- Inner wall of a lift-out filter basket in a pool cleaner, two baskets to a machine, 40,000 panels a year.
- Datum: floor at the machine's middle; x outward, y across, z up, mm.
- The basket's cage is 279 wide and runs from z 26 to 219. It offers screw bosses at y ±134.6: z 70 with its face at x 61.5, and z 200 at x 88.5.
- A filter cloth, 260 wide, is bonded to the inside and must pass water.
- The intake flap hinges at x 64, z 41, is 205 wide and 25 long, and must stop at 65 degrees.
- A bulkhead ledge at z 216.6 to 219.3 ends at x 78.2; the gap to it should be closed.
- Under the basket lies a soft sponge gasket, x 56.5 to 96.5, its free top at z 28. The wall's foot must seal on it.
- Inboard, the motor unit reaches x 54.5 up to z 57.5. Struts reach x 50 at z 112 and x 71.5 at z 178.
- With a clogged cloth, about 4.5 kPa pushes the wall toward the middle.

4.5 kPa on 279 x 193 mm is about 240 N, held by four screws near the edges. A flat 2.5 mm wall would bow and open its seams, so the work goes into ribs.

The wall stands upright at x 59, leans out from z 93 to 173 and ends at x 86, which follows the bosses and clears the struts. Eight windows, 56 mm wide, open about 200 cm² to the cloth. Across the inside run a 13 mm deep rib at z 70 and a 14 mm one on the bar between the window rows; the cloth needs a slot for the second. Rims 12 mm deep lie inside the cage's side walls and keep those seams shut.

A lower rib at z 58 reaches out to x 71.5 and stops the flap at 65 degrees. At the top a ledge runs inward to within 0.4 mm of the bulkhead's.

The ribs inside would alone leave the foot too limp. Below the windows, wall and ribs have about 2,800 mm⁴ and carry some 0.48 N/mm over the 269 mm between the screws; at 2.2 GPa the middle would bow about 5 mm, but the motor unit is 4.5 mm away and the sealing bead has only 3.8 mm to the gasket's edge. So three short upright ribs stand in the middle of the inboard face, 20 mm wide together, and end at x 55 from z 51 to 57. They lean on the motor unit after 0.5 mm, with 75 N at most, and the bead keeps about 3 mm of gasket. A solid pad would make the wall 6.5 mm thick there, and leave a sink. The ribs slope above and below, so that they don't catch as the basket is lifted out or let down.

ABS, moulded; windows and ribs all draw along x.

CAD program (CadQuery, mm):

```python
"""Basket panel."""

import math
import cadquery as cq

THIN = 2.5  # walls of panel and cage
DRAFT = 1
CORNER_R, ROOT_R = 1.4, 0.8  # inside corners between walls, and at the roots of ribs
CLEAR = 3.8
BOSS = 7.5
WELL_Z = 219.3
BAFFLE_X, BAFFLE_Z = 78.2, 216.6  # the bulkhead's ledge, which meets one on the basket
BASKET_Y = 139.5
BASKET_LOW = 26.2
FOOT_IN = 59
FOOT_OUT = 94
BASKET_OUT = 149
LEAN_FROM, LEAN_TO, LEAN_R, BASKET_IN = 93, 173, 15, 86  # the inner wall leans away from the motor box
BASKET_SCREW_Y, BASKET_SCREW_Z = 134.6, (70, 200)
FLAP_AXIS = (64, 41)
FLAP_OPEN = 65
DOOR_GAP = 0.3
BASKET_RIM = 12
PANEL_RIB_T, FOOT_RIB, BAR_RIB = 2.4, (70, 129, 13), (156, 124, 14)  # across the panel's inside: height, half length and depth
STAY_X, STAY_Z, STAYS = 55, 54, (-9, 0, 9)  # short ribs on the foot's inboard face: where they end, their middle height and places across


def tan(degrees):
    return math.tan(math.radians(degrees))


def oblong(width, height, r=0):
    sketch = cq.Sketch().rect(width, height)
    return sketch.vertices().fillet(r) if r else sketch


def prism(y0, y1, z0, z1, start, end, draft, r=0):
    """A block along x from start to end that narrows by the draft."""
    width, height, less = y1 - y0, z1 - z0, abs(end - start) * tan(draft)
    far = oblong(width - 2 * less, height - 2 * less, r - less if r else 0)
    return (
        cq.Workplane("YZ", origin=(start, (y0 + y1) / 2, (z0 + z1) / 2))
        .placeSketch(oblong(width, height, r), far.moved(cq.Location(cq.Vector(0, 0, end - start))))
        .loft(ruled=True)
    )


LEAN = math.degrees(math.atan2(BASKET_IN - FOOT_IN, LEAN_TO - LEAN_FROM))


def before_panel(grow=0.0):
    """All that lies inboard of the basket's inner wall."""
    drop = grow * tan(LEAN / 2)
    low, high = (FOOT_IN + grow, LEAN_FROM - drop), (BASKET_IN + grow, LEAN_TO - drop)
    return (
        cq.Workplane("XZ")
        .polyline([(low[0], 0), low, high, (high[0], 260), (0, 260), (0, 0)])
        .close()
        .extrude(200, both=True)
        .edges(cq.selectors.NearestToPointSelector((low[0], 0, low[1])))
        .fillet(LEAN_R - grow)
        .edges(cq.selectors.NearestToPointSelector((high[0], 0, high[1])))
        .fillet(LEAN_R + grow)
    )


def basket_block(inset=0.0):
    ends = [(FOOT_IN - 1, BASKET_Y + 0.3 - inset), (BASKET_OUT + 1, BASKET_Y - 0.7 - inset)]
    return (
        cq.Workplane("XY", origin=(0, 0, BASKET_LOW))
        .polyline([*ends, *((x, -y) for x, y in ends[::-1])])
        .close()
        .extrude(WELL_Z - BASKET_LOW)
    )


def foot_plan(grow):
    """The foot's plan, moved outward by grow."""
    slope = -0.39 / (FOOT_OUT - FOOT_IN)
    ends = [
        (x, BASKET_Y + 0.3 + (x - FOOT_IN) * slope + grow * math.hypot(1, slope))
        for x in (FOOT_IN - grow, FOOT_OUT + grow)
    ]
    return [*ends, *((x, -y) for x, y in ends[::-1])]


def foot_bevel():
    """Leaves a bead of 1.2 mm under the basket, which presses the gasket with about 10 N."""
    foot = (
        cq.Workplane("XY", origin=(0, 0, BASKET_LOW - 1))
        .polyline(foot_plan(-1.7))
        .close()
        .workplane(offset=5)
        .polyline(foot_plan(0.4))
        .close()
        .loft(ruled=True)
    )
    return cq.Workplane("XY", origin=(0, 0, BASKET_LOW + 3.3)).rect(800, 800).extrude(-50).cut(foot)


def panel_rib(z, half, deep):
    wall = FOOT_IN + THIN + max(z - LEAN_FROM, 0) * tan(LEAN)
    return prism(-half, half, z - PANEL_RIB_T / 2, z + PANEL_RIB_T / 2, wall - 1, wall + deep, 0.55)


def panel_rims():
    """Inside the cage's side walls, from one screw boss to the other."""
    low, high = BASKET_SCREW_Z
    span = prism(-BASKET_Y, BASKET_Y, low + BOSS / 2 + 1, high - BOSS / 2 - 1, FOOT_IN, BASKET_OUT, 0.55)
    room = prism(-BASKET_SCREW_Y, BASKET_SCREW_Y, 0, 300, FOOT_IN, BASKET_OUT, -0.55)
    return (
        basket_block(THIN + DOOR_GAP)
        .intersect(span)
        .intersect(before_panel(THIN + BASKET_RIM))
        .cut(room)
        .cut(before_panel(THIN / 2))
    )


def foot_root(z, half):
    """Selects the edges where a rib at height z meets the foot's wall."""
    wall = FOOT_IN + THIN
    return cq.selectors.BoxSelector((wall - 0.1, -half - 1, z - 2), (wall + 0.1, half + 1, z + 2))


(x, z), rise = FLAP_AXIS, 16
panel = basket_block().intersect(before_panel(THIN)).cut(before_panel()).cut(foot_bevel())

# ledge that meets the bulkhead's
panel = (
    panel.union(prism(0.2 - BASKET_Y, BASKET_Y - 0.2, BAFFLE_Z, WELL_Z, BASKET_IN, BAFFLE_X + 0.4, DRAFT))
    .edges(cq.selectors.NearestToPointSelector((BASKET_IN, 0, BAFFLE_Z)))
    .fillet(CORNER_R)
)

# panes
for y in (-95, -34, 34, 95):
    for low, high in [(110, 153), (159, 206)]:
        panel = panel.cut(prism(y - 28, y + 28, low, high, FOOT_IN, BASKET_IN + 4, 0.6, r=3))

# rib that stops the flap
panel = (
    panel.union(
        prism(-FOOT_RIB[1], FOOT_RIB[1], z + rise - 0.2, z + rise + 2.2, FOOT_IN + 1, x + rise / tan(FLAP_OPEN), DRAFT)
    )
    .edges(foot_root(z + rise + 1, FOOT_RIB[1]))
    .fillet(ROOT_R)
)

panel = panel.union(panel_rib(*FOOT_RIB)).edges(foot_root(FOOT_RIB[0], FOOT_RIB[1])).fillet(ROOT_R)

# bar rib and rims; the rims' roots run on smoothly from the leaning part of the wall
lean_x = (FOOT_IN + BASKET_IN) / 2 + THIN / math.cos(math.radians(LEAN))
lean_z = (LEAN_FROM + LEAN_TO) / 2
panel = (
    panel.union(panel_rib(*BAR_RIB))
    .union(panel_rims())
    .edges(
        cq.selectors.NearestToPointSelector((lean_x, BASKET_SCREW_Y, lean_z))
        + cq.selectors.NearestToPointSelector((lean_x, -BASKET_SCREW_Y, lean_z))
    )
    .fillet(ROOT_R)
)

# screw holes
panel = panel.cut(
    cq.Workplane("YZ", origin=(FOOT_IN - 1, 0, 0))
    .pushPoints([(y, z) for z in BASKET_SCREW_Z for y in (BASKET_SCREW_Y, -BASKET_SCREW_Y)])
    .circle(CLEAR / 2)
    .extrude(BASKET_IN + 4 - (FOOT_IN - 1))
)

# lean on the motor unit when the cloth is clogged; sloped so as not to catch
for y in STAYS:
    panel = panel.union(
        cq.Workplane("YZ", origin=(STAY_X, y, STAY_Z))
        .rect(1.6, 6)
        .workplane(offset=FOOT_IN + 0.5 - STAY_X)
        .rect(1.8, 18)
        .loft(ruled=True)
    )

result = panel
```
